Gloved fingers turn this ring through 72° to move a camera lens's barrel 11.2 mm, from infinity to just under 2 m, with marks at infinity, 10, 5, 3, 2.5 and 2 m. Measured from the mount's seat, it runs on a 69.88 mm cylinder from 14 to 23.5 mm, which has a groove 2.54 mm wide and 67 mm across its floor at 17.5 mm and a felt ring of 70.6 mm at 20 to 22 mm; below 14 mm the mount is 76 mm across and bears the index. The barrel's eight-start left-hand thread, 62 mm over a 59.52 mm core with a 56 mm lead and grooves 3.53 mm wide at half depth between 15° flanks, spans 10 to 29.8 mm at infinity, and the barrel's 67 mm head starts at 34.3 mm; 200 rings are made a year.

One piece has to be bearing, nut, scale and grip. I turn it from 6061 tube, so bore and thread can run true to each other, and anodise it black.

The 70 mm bore has 0.06 mm of play a side on the mount and squeezes the felt by 0.3 mm a side, which damps the turn. Three M4 screws with 2.5 mm dog points run in the mount's groove and hold the ring endways. Standard points may be as thin as 2.25 mm, which would let the ring, and the barrel with it, shift by 0.29 mm and spoil the focus, so only screws gauged at 2.46 to 2.5 mm go in.

The female thread spans 23.7 to 34 mm, just short of the barrel's head. At infinity 6.1 mm of thread is engaged, and at the near end the full 10.3 mm.

The outside widens from 79 mm, next to the index, to an 83.5 mm grip that stands clear of the mount for a glove. It has 144 flutes, only 0.25 mm deep. Six ticks on the cone below it mark the distances.

The model, in CadQuery:

```python
"""Focus ring."""

from math import cos, hypot, radians, sin, sqrt, tan
import cadquery as cq

PLAY = 0.04

FOCAL = 135
FOCUS_INDEX = 6
LEAD, STARTS, HELIX_D, HELIX_CORE, HELIX_GROOVE, FLANK = 56, 8, 62, 59.6, 3.53, 15  # left-hand helicoid
RING_HELIX = (23.7, 34)
DISTANCES = (10, 5, 3, 2.5, 2)  # metres
RACE_Z = 17.5
RING_SCREWS = 39.8, (80, 180, 280)  # radius and angles
TICK_W, TICK_DEPTH, FLUTE_D, FLUTE_DEPTH = 0.794, 0.25, 2.381, 0.25
FOCUS_GRIP = 83.5, 144  # diameter and number of flutes


def tick(start, end):
    """A round-ended cutter for a tick at angle 0, from (diameter, z) to (diameter, z)."""
    r = TICK_W / 2
    (x0, z0), (x1, z1) = [(d / 2 + r - TICK_DEPTH, z) for d, z in (start, end)]
    length = hypot(x1 - x0, z1 - z0)
    c, s = r * cos(radians(45)), r * sin(radians(45))
    plane = cq.Plane(origin=(x0, 0, z0), xDir=(z1 - z0, 0, x0 - x1), normal=(0, -1, 0))
    return (
        cq.Workplane(plane)
        .moveTo(0, -r)
        .threePointArc((c, -s), (r, 0))
        .lineTo(r, length)
        .threePointArc((c, length + s), (0, length + r))
        .close()
        .revolve(360, (0, 0, 0), (0, 1, 0))
    )


def focus_angle(metres):
    """How far the ring turns from infinity to a distance, measured from the film."""
    k = 1000 * metres / FOCAL - 2
    return FOCAL * (k - sqrt(k * k - 4)) / 2 / LEAD * 360


FOCUS_SCALE = ([FOCUS_INDEX, *[FOCUS_INDEX - focus_angle(m) for m in DISTANCES]], (79, 14.1), (80.2, 18))


def groove_width(d):
    """The width of a helicoid groove at a distance d beyond the middle of its depth."""
    return HELIX_GROOVE + 2 * d * tan(radians(FLANK))


# Profile of (diameter, z)
profile = [
    (70, 14.9), (71.2, 14.1), (79, 14.1), (82, 24), (FOCUS_GRIP[0], 24), (FOCUS_GRIP[0], 33),
    (80, RING_HELIX[1]), (HELIX_CORE, RING_HELIX[1]), (HELIX_CORE, RING_HELIX[0]), (70, RING_HELIX[0]),
]
ring = (
    cq.Workplane("XZ")
    .polyline([(d / 2, z) for d, z in profile])
    .close()
    .revolve(360, (0, 0, 0), (0, 1, 0))
)

# Trapezoidal helicoid grooves; the ring's lie half a pitch from the barrel's
middle, half, start = (HELIX_D + HELIX_CORE) / 4, (HELIX_D - HELIX_CORE) / 4 + PLAY, RING_HELIX[0] - HELIX_GROOVE
section = [
    (middle - d, start + s * groove_width(d) / 2)
    for d, s in [(-half, -1), (-half, 1), (half + 0.3, 1), (half + 0.3, -1)]
]
path = cq.Wire.makeHelix(
    LEAD, RING_HELIX[1] - start + HELIX_GROOVE / 2 + 0.3, middle, cq.Vector(0, 0, start), lefthand=True
)
groove = cq.Workplane("XZ").polyline(section).close().sweep(cq.Workplane(obj=path), isFrenet=True)
for k in range(STARTS):
    ring = ring.cut(groove.rotate((0, 0, 0), (0, 0, 1), 360 * ((k + 0.5) / STARTS - start / LEAD)))

# Ribbed grip, every other flute at a time because neighbouring cutters overlap
grip_d, count = FOCUS_GRIP
for k in range(2):
    flutes = (
        cq.Workplane("XY", origin=(0, 0, 23))
        .polarArray(grip_d / 2 + FLUTE_D / 2 - FLUTE_DEPTH, 360 / count * (0.5 + k), 360, count // 2)
        .circle(FLUTE_D / 2)
        .extrude(34 - 23)
    )
    ring = ring.cut(flutes)

# Radial screw holes
screw_r, screw_angles = RING_SCREWS
screw = cq.Workplane("YZ", origin=(screw_r + 1, 0, RACE_Z)).circle(4 / 2).extrude(-8)
for a in screw_angles:
    ring = ring.cut(screw.rotate((0, 0, 0), (0, 0, 1), a))

# Distance scale
tick_angles, tick_start, tick_end = FOCUS_SCALE
mark = tick(tick_start, tick_end)
for a in tick_angles:
    ring = ring.cut(mark.rotate((0, 0, 0), (0, 0, 1), a))

result = ring
```
